A solenoid or a key must lift the tail of a brake lever, and this rod connects them. All heights are below the plunger's 4 mm cross pin; the plunger's slot is 3.6 mm wide and reaches from 6 mm above the pin to the plunger's end, 6 mm below it. The tail, 10 mm high and 6 mm thick, has its middle at 177 mm, 24 mm outward of the pin. On that same line the rod slides through a guide slot of 14.6 x 3.6 mm, top face at 126 mm, and a spring of 17.2 mm bore. It rises 10 mm, the first 3.5 mm free of the tail, and the guide must stop its fall. The key's cam, 30 mm long, turns about an axis at 45 mm, 2 mm outward of the pin and in a plane 16 to 18 mm beside the rod's middle; pointing up, it must hold the rod 8 mm raised. The lift takes 28 N. Annual quantity 1,500.

All the points but the cam lie in one plane, so the rod is a flat blank of 3 mm galvanised DX51D, cut by laser, with a single bend for the cam's shelf.

The stem is 14 mm wide where it passes guide and spring; its diagonal of 14.3 mm clears the spring's 17.2 mm bore. Above the guide it widens to 18 mm, and this 4 mm shoulder lands on the guide and stops the fall.

A window of 7 x 21 mm takes the tail: 10 mm of lever, 10 mm of stroke and 1 mm spare. Its sill is 3.5 mm under the resting tail. The strips beside it carry 28 / (2 x 3.5 x 3) = 1.3 MPa.

The shelf's underside is 23 mm below the pin. The upright cam reaches to 15 mm below, which gives the 8 mm. The shelf extends 25 mm sideways, past the cam.

The eye is 4.4 mm for the 4 mm pin, so the rod can turn on it. As it pulls 24 mm off the plunger's axis, it presses sideways on guide and plunger with 28 x 24 / 130 = 5 N each.

The model, in CadQuery:

```python
"""Lock rod. Hangs in the plunger; the key's cam lifts its shelf, and its window lifts the lever's tail.

x = 0 is the rod's middle; the plunger's pin is at y = 30, z = 598, with +y outward and +z up.
"""

import cadquery as cq

PLATE = 3
BAR = 6
RELEASE_AT = (32, 553)
CAM_L = 30
PLATE_Y = -2
PIN_D = 4
PIN_PLAY = 0.2
LEVER_Y = 54
LEVER_TAIL_Z = 421
LEVER_TAIL = 10
ROD_W = 14
ROD_EYE_Z = 598
STROKE = 10
KEY_LIFT = 8
ROD_SLACK = 3.5  # under the lever's tail, which sinks as the brake wears; set again at the lever before it is used up
LOCK_SPRING = dict(wire=1.4, outer=20, active_coils=9, free_length=80, fitted_length=40)
SPRING_WASHER = 3
SPRING_SEAT = LEVER_TAIL_Z + LEVER_TAIL / 2 + SPRING_WASHER
GUIDE_Z = SPRING_SEAT + LOCK_SPRING["fitted_length"] + PLATE
SOLENOID_AXIS = 32

eye, shelf = PLATE_Y + SOLENOID_AXIS, RELEASE_AT[1] + CAM_L - KEY_LIFT
front, rear, top, sill = PLATE_Y + 6, LEVER_Y + ROD_W / 2, ROD_EYE_Z - 8, LEVER_TAIL_Z - LEVER_TAIL / 2 - ROD_SLACK
window_h = LEVER_TAIL + STROKE + 1

blade = (
    cq.Workplane("YZ")
    .polyline([(front, top), (front, shelf + 8), (rear - ROD_W, shelf + 8), (rear - ROD_W, sill - 6),
               (rear, sill - 6), (rear, GUIDE_Z), (rear + 4, GUIDE_Z), (rear + 4, top)])
    .close()
    .moveTo(LEVER_Y, sill + window_h / 2)
    .rect(BAR + 1, window_h)
    .extrude(PLATE / 2, both=True)
)

hanger = (
    cq.Workplane("YZ")
    .moveTo(eye, ROD_EYE_Z - 5)
    .slot2D(21, 11, 90)
    .moveTo(eye, ROD_EYE_Z)
    .circle(PIN_D / 2 + PIN_PLAY)
    .extrude(PLATE / 2, both=True)
)

# sheet with a square bend, PLATE inside radius
folded_shelf = (
    cq.Workplane("XZ", origin=(0, front, 0))
    .moveTo(-25, shelf)
    .lineTo(PLATE / 2 - 2 * PLATE, shelf)
    .tangentArcPoint((2 * PLATE, 2 * PLATE))
    .lineTo(PLATE / 2, shelf + 8)
    .lineTo(-PLATE / 2, shelf + 8)
    .lineTo(-PLATE / 2, shelf + 2 * PLATE)
    .tangentArcPoint((-PLATE, -PLATE))
    .lineTo(-25, shelf + PLATE)
    .close()
    .extrude(-(rear - ROD_W - PLATE - front))
)

result = blade.union(hanger).union(folded_shelf)
```
